- Closes the grease port of a bearing housing against dust and rain until the user fits a nipple.
- Pushed in by hand and prised out with a screwdriver. The thread must stay fit for use.
- Port, measured down from its flat 13 mm spot face: a plain mouth 6.5 mm in diameter to 1.5 mm deep, then an M6 thread, 5.0 mm across its crests, to 7.5 mm. A bearing ring that can swivel lies directly below and must not be touched.
- No load but vibration.
- -15 to +80 °C, in contact with lithium grease.
- 50,000 a year.

Sealing and holding are split between two places. The neck is 6.6 mm in the 6.5 mm mouth, so it seals on a smooth wall. At 1.2 mm long it stops short of the step where the thread begins.

Four tapered ribs on the stem do the holding. They measure 5.0 mm across at the tip, so they just enter, and about 5.4 mm where the thread starts, so they bite on its crests. HDPE is soft enough to give way there and leave the thread unharmed.

The stem ends 5.5 mm down, 2 mm clear of the ring. It is hollow, with a wall of about 0.9 mm at the tip, which avoids a thick core that would sink in moulding and lets the ribs spring inward. The 12.5 mm head covers the port and gives a blade something to lift. Draft runs along the stem, its bore and the head.

The part in FreeCAD (millimetres):

```python
"""Plug."""

import math

import FreeCAD as App
import Part
from FreeCAD import Vector

DRAFT = 2
SOCKET_D = 6.5
CHAMFER = 0.4
HEAD_D, HEAD_H, HEAD_R, DISH_D, DISH_H = 12.5, 2.2, 1.2, 8, 0.3
NECK_D, NECK_L = SOCKET_D + 0.1, 1.2  # pushed in; it seals in the port's mouth
STEM_D, STEM_L, STEM_BORE = 4.8, 5.5, 2.8
RIBS, RIBS_D, RIB_R = 4, 5.5, 0.5  # tapered ribs hold the plug: they bite on the crests of the M6 thread, which are 5 across


def drafted(r, h, z, draft):
    """A round boss from z up, of radius r at its foot, narrower towards its top."""
    return Part.makeCone(r, r - h * math.tan(math.radians(draft)), h, Vector(0, 0, z))


def edges_at(shape, z):
    return [e for e in shape.Edges if abs(e.CenterOfMass.z - z) < 1e-4]


head = drafted(HEAD_D / 2, HEAD_H, 0, DRAFT)
head = head.makeFillet(HEAD_R, edges_at(head, HEAD_H))
dish = Part.makeCone(DISH_D / 2 - 1, DISH_D / 2, DISH_H, Vector(0, 0, HEAD_H - DISH_H))

neck = Part.makeCylinder(NECK_D / 2, NECK_L, Vector(0, 0, -NECK_L))
neck = neck.makeChamfer(CHAMFER, edges_at(neck, -NECK_L))

stem_tip_r = STEM_D / 2 - STEM_L * math.tan(math.radians(DRAFT / 2))
stem = Part.makeCone(stem_tip_r, STEM_D / 2, STEM_L, Vector(0, 0, -STEM_L))

# the first rib is on -x, so that the seams of the ribs lie inside the stem
rib = Part.makeCone(RIB_R / 2, RIB_R, STEM_L, Vector(RIB_R - RIBS_D / 2, 0, -STEM_L))
ribs = [rib.rotated(Vector(0, 0, 0), Vector(0, 0, 1), i * 360 / RIBS) for i in range(RIBS)]

bore = drafted(STEM_BORE / 2, STEM_L + DISH_H, -STEM_L, DRAFT)
bore = bore.makeFillet(HEAD_R / 2, edges_at(bore, DISH_H))

plug = head.multiFuse([neck, stem] + ribs).removeSplitter()
plug = plug.cut(dish).cut(bore)

result = plug.removeSplitter()
Part.show(result)
```
